- Shows from above whether a valve is open or shut, and closes the top of the gearbox's hollow output hub.
- Datum: top face of the hub, on its axis. The hub is 31.9 mm across with a 20 mm bore.
- In the bore, 9.5 mm down, a 19 × 2 O-ring sits in a groove 22.9 mm in diameter.
- A 3 mm hole, 4 mm deep and 12.8 mm off the axis, lies in the plane of the valve's disc.
- The gearbox cover is 0.6 mm below the datum. Its marks for "shut" begin 36.5 mm from the axis.
- It turns 90° with the hub and must go on only one way.
- Pushed on by hand, without tools or screws.
- Sun, rain and frost to -10 °C.
- 5,000 a year.

Sunlight picks the plastic: ASA keeps its colour and toughness outdoors. Yellow stands out on a dark gearbox. It is injection moulded, parted at the underside.

The head is 52 mm across and 3 mm thick, large enough to read from standing height and well inside the marks. A line 44 mm long and 1.5 mm wide is sunk into it and lies as the valve's disc does.

A hollow plug, 14 mm long, goes into the hub. Where it meets the O-ring it is 19.6 mm across, and the ring's free opening is 18.9 mm. The cord is squeezed about 18%, which both holds the part and keeps rain out. The plug's end tapers to 18.4 mm to enter the ring. Its thin wall avoids a sink mark in the face.

One off-centre peg, 3 mm long and up to 2.7 mm thick, fits the 3 mm hole. It turns the indicator and prevents fitting it the wrong way round.

The part in FreeCAD (millimetres):

```python
"""Indicator."""

import FreeCAD as App
import Part
from FreeCAD import Vector

HUB_BORE = 20
PLUG_L = 14
PEG_X = 12.8
PEG_D = 3
PEG_L = 3
INDICATOR_D = 52
INDICATOR_T = 3


def turned(*profile):
    """A solid of revolution about z, from (radius, z) corners."""
    points = [Vector(x, 0, z) for x, z in profile]
    face = Part.Face(Part.makePolygon(points + points[:1]))
    return face.revolve(Vector(0, 0, 0), Vector(0, 0, 1), 360)


def slot(length, width, z):
    """A face with round ends, along x at height z."""
    r = width / 2
    x = length / 2 - r
    return Part.Face(Part.Wire([
        Part.LineSegment(Vector(-x, -r, z), Vector(x, -r, z)).toShape(),
        Part.Arc(Vector(x, -r, z), Vector(x + r, 0, z), Vector(x, r, z)).toShape(),
        Part.LineSegment(Vector(x, r, z), Vector(-x, r, z)).toShape(),
        Part.Arc(Vector(-x, r, z), Vector(-x - r, 0, z), Vector(-x, -r, z)).toShape(),
    ]))


indicator = Part.makeCone(INDICATOR_D / 2, INDICATOR_D / 2 - 0.1, INDICATOR_T)
rim = [e for e in indicator.Edges if e.CenterOfMass.z > INDICATOR_T - 0.01]
indicator = indicator.makeFillet(1, rim)

# a line that lies as the disc does
line = slot(INDICATOR_D - 8, 1.5, INDICATOR_T).extrude(Vector(0, 0, -0.3))
indicator = indicator.cut(line)

r = HUB_BORE / 2 - 0.1  # a plug, gripped and sealed by the O-ring in the hub's bore
plug = turned((r - 1.9, 0), (r - 1.7, -PLUG_L), (r - 0.7, -PLUG_L), (r - 0.12, 2 - PLUG_L), (r, 0))

# a peg keys it
peg = Part.makeCone(PEG_D / 2 - 0.25, PEG_D / 2 - 0.15, PEG_L, Vector(PEG_X, 0, -PEG_L))

result = indicator.multiFuse([plug, peg]).removeSplitter()
Part.show(result)
```
